This plate carries the upright axis of a glue robot's head. Datum: the head's centreline at the carriage's middle; positions are right/up, in mm.

- Spacers behind: M5 at ±28/±83, 5 mm dowels at 0/±83.
- Size 15 rail, 200 long: centre 13/64.
- Belt line at -21, its middle 12 ahead of the plate. NEMA 23 motor behind, at 139 up, shaft 24 long; idler at -41 up, lock screws at -8 and -34/-53.
- Belt tensioner's foot: M4 at -12.5 and -29.5/-69.5. Stop block: M4 at 31.5 and 44.5/-54.
- Cable arm behind: M4 at 32 and 44/158.
- Home switch: plug at 39/119, M3 at 35.5 and 42.5/109.
- Cover's sides: 103 apart inside before painting, M3 at -35 and 66 up.

The belt clamp passes 1 mm ahead of the plate. Slide and tool weigh 4.9 kg; the belt pulls up to 125 N. Yearly need: 300.

Everything on this axis refers to one face, so I mill a single 12 mm 6061 plate, 102.6 x 260 mm, with rail seat and motor pilot in the same set-up. The width nearly fills the cover, which screws into its edges. The cover measures 103 mm inside, and paint of some 0.07 mm on each side would make it about 0.14 mm too tight for a plate of the same 103 mm. So the plate is 0.2 mm narrower at each edge, which leaves 0.13 mm of play a side after painting.

The rail lies in a 1 mm groove. The motor sits in a pocket with a 6 mm web, so its 24 mm shaft stands 18 mm out and carries the belt's full width. At full thickness it would end at the belt's middle. The 58 mm pocket would leave a wall of 1.3 mm at the side and 3 mm at the top, so I let it run out of both edges.

Since the belt clamp passes 1 mm away, the spacers' M5 heads are sunk 5 mm, flush with the front. Tensioner and stop block are screwed from behind, with heads sunk 4.5 mm. Two dowel holes in the back keep the axis upright when the head is refitted.

The part in CadQuery (millimetres):

```python
"""Z back plate. The origin lies on the front face, at -21/64 from the brief's datum; x points up, y left and z forward."""

import math
import cadquery as cq

PITCH = {3: 0.5}
CLEAR = {4: 4.5, 5: 5.5}
COUNTERBORE = {4: 8, 5: 10}
DOWEL_CORE = 4.9
DOWEL_FREE = 5.1
THIN = 1
MOTOR_HOLES = 47.14
MOTOR_PILOT = 38.1
MOTOR_WEB = 6
MOTOR_POCKET = 58
FLANGE_D = 23
RAIL_W = 15
RAIL_PITCH = 40
RAIL_SINK = 1
BLOCK_L = 42
LOCK_SCREWS = [(-12, -13), (-12, 13)]
TAKE_UP = 2
TENSION_TIP = FLANGE_D / 2 + TAKE_UP + 0.5  # from the idler's pin: the screws stay clear of the wheel over the whole take-up
SWITCH_OFF = 26
SWITCH_SCREWS = [(10, -3.5), (10, 3.5)]
SWITCH_WAY_D = 12
BUFFER = (20, 15, 6, 8)
BUFFER_GAP = 1
BEAM_Z = 540
BEAM_COVER_H = 150
SPACER_AT = 83
SPACER_SCREW_X = 28
CHAIN_R = 44
HOOD_Z = BEAM_Z + BEAM_COVER_H / 2
Z_TRAVEL, Z_MIDDLE, Z_BELT_X = 100, 604, -21
HEAD_W = 105
HEAD_SCREWS_Z = (505, 606)
BACK_T, BACK_Z = 12, (451, 711)
ARM_X = 38
ARM_T = 10
ARM_SCREWS_X = (-6, 6)
ARM_Z = HOOD_Z + 2 * CHAIN_R - ARM_T / 2
ANCHOR_T = 11
ANCHOR_SCREW_Y = 8.5
STOP_BLOCK, STOP_BLOCK_Y, STOP_SCREW_Y = (18, 24, 34), -59, 6.5
PULLEY, IDLER = 75, -105
RAIL_Y, RAIL_L, BLOCKS = -34, 200, 22


def rail_holes(length):
    count = math.ceil(length / RAIL_PITCH)
    return [(k - (count - 1) / 2) * RAIL_PITCH for k in range(count)]


def spun(*profile):
    """Revolves a profile of (radius, z) about z."""
    return cq.Workplane("XZ").polyline(profile).close().revolve(360, (0, 0, 0), (0, 1, 0)).val()


def placed(tool, plane, points):
    """Copies of a tool at points of a plane, their z along its normal."""
    return cq.Workplane(plane).pushPoints(points).eachpoint(lambda loc: tool.moved(loc), True)


def point_of(d):
    """The length of a 140 degree drill's point."""
    return d / 2 * math.tan(math.radians(20))


def tapped(m, depth):
    """A blind thread of that depth, drilled three pitches deeper."""
    pitch = PITCH[m]
    core, deep = round(m - pitch, 1), depth + 3 * pitch
    return spun((0, 0), (m / 2, 0), (m / 2, -depth), (core / 2, -depth), (core / 2, -deep), (0, -deep - point_of(core)))


def dowelled(depth, d):
    """A blind reamed hole with a lead-in."""
    r, core = d / 2, DOWEL_CORE
    return spun((0, 0), (r + 0.3, 0), (r, -0.3), (r, -depth), (core / 2, -depth), (core / 2, -depth - 1), (0, -depth - 1 - point_of(core)))


def on_z_axis(x, z):
    """A place on the head, across from its middle and above the floor, in the Z axis's frame."""
    return z - Z_MIDDLE, Z_BELT_X - x


def from_back(points):
    """The same places in the coordinates of the back face, whose y runs the other way."""
    return [(x, -y) for x, y in points]


SPACER_SCREWS = [(s * SPACER_SCREW_X, k * SPACER_AT) for s in (-1, 1) for k in (-1, 1)]
ANCHOR_X = IDLER - TENSION_TIP - 20 + ANCHOR_T / 2
SLIDE_REACH, STOP_REACH = BLOCKS + BLOCK_L / 2, Z_TRAVEL / 2 + BUFFER_GAP + BUFFER[1] + STOP_BLOCK[0] / 2
STOP_SCREWS = [(-SLIDE_REACH - STOP_REACH, STOP_BLOCK_Y + s * STOP_SCREW_Y) for s in (-1, 1)]
SWITCH_X, SWITCH_Y = Z_TRAVEL / 2 + 5, RAIL_Y - SWITCH_OFF

half = HEAD_W / 2 - THIN - 0.2  # play for the cover, whose paint takes 0.07 of it
(x0, y0), (x1, y1) = on_z_axis(half, BACK_Z[0]), on_z_axis(-half, BACK_Z[1])

front = cq.Plane.XY()
groove = cq.Plane.XY(origin=(0, 0, -RAIL_SINK))
back = cq.Plane(origin=(0, 0, -BACK_T), xDir=(1, 0, 0), normal=(0, 0, -1))
right = cq.Plane(origin=(0, y0, -BACK_T / 2), xDir=(1, 0, 0), normal=(0, -1, 0))
left = cq.Plane(origin=(0, y1, -BACK_T / 2), xDir=(1, 0, 0), normal=(0, 1, 0))

plate = cq.Workplane("XY", origin=(x0, y0, -BACK_T)).box(x1 - x0, y1 - y0, BACK_T, centered=False)

# the rail's groove
plate = plate.cut(
    cq.Workplane("XY", origin=(x0, RAIL_Y - RAIL_W / 2 - 0.05, -RAIL_SINK))
    .box(x1 - x0, RAIL_W + 0.1, RAIL_SINK, centered=False)
)

# the motor's pocket and pilot
plate = plate.cut(
    cq.Workplane("XY", origin=(PULLEY + MOTOR_POCKET / 2, MOTOR_POCKET / 2, -BACK_T))
    .box(2 * MOTOR_POCKET, 2 * MOTOR_POCKET, BACK_T - MOTOR_WEB, centered=(True, True, False))
    .edges("|Z")
    .fillet(5.5)
)
pilot = MOTOR_PILOT / 2 + 0.025
pilot_cut = spun((0, 0), (pilot, 0), (pilot, 0.5 - MOTOR_WEB), (pilot + 0.5, -MOTOR_WEB), (0, -MOTOR_WEB))
plate = plate.cut(placed(pilot_cut, front, [(PULLEY, 0)]))

# plain holes
plate = (
    plate.copyWorkplane(cq.Workplane(front))
    .pushPoints([(PULLEY + i * MOTOR_HOLES / 2, j * MOTOR_HOLES / 2) for i in (-1, 1) for j in (-1, 1)])
    .hole(4)
    .pushPoints([(IDLER + x, y) for x, y in LOCK_SCREWS])
    .hole(4)
    .pushPoints([(IDLER, 0)])
    .hole(6 + 2 * TAKE_UP)  # for the tip of the idler's pin
    .pushPoints([(SWITCH_X, SWITCH_Y)])
    .hole(SWITCH_WAY_D)  # for the switch's plug
)

# tapped holes for the rail and the switch
plate = plate.cut(placed(tapped(3, 7.5), groove, [(x, RAIL_Y) for x in rail_holes(RAIL_L)]))
plate = plate.cut(placed(tapped(3, 7), front, [(SWITCH_X - x, SWITCH_Y - y) for x, y in SWITCH_SCREWS]))

# counterbored holes
plate = (
    plate.copyWorkplane(cq.Workplane(back))
    .pushPoints(from_back(STOP_SCREWS + [(ANCHOR_X, s * ANCHOR_SCREW_Y) for s in (-1, 1)]))
    .cboreHole(CLEAR[4], COUNTERBORE[4], 4.5)
)
plate = (
    plate.copyWorkplane(cq.Workplane(front))
    .pushPoints([on_z_axis(x, BEAM_Z + z) for x, z in SPACER_SCREWS])
    .cboreHole(CLEAR[5], COUNTERBORE[5], 5)
    .pushPoints([on_z_axis(ARM_X + x, ARM_Z) for x in ARM_SCREWS_X])
    .cboreHole(CLEAR[4], COUNTERBORE[4], 4.5)
)

# dowel holes, and the threads in the sides
dowels = from_back([on_z_axis(0, BEAM_Z + s * SPACER_AT) for s in (-1, 1)])
plate = plate.cut(placed(dowelled(7, DOWEL_FREE), back, dowels))
for side in (right, left):
    plate = plate.cut(placed(tapped(3, 6), side, [(z - Z_MIDDLE, 0) for z in HEAD_SCREWS_Z]))

result = plate
```
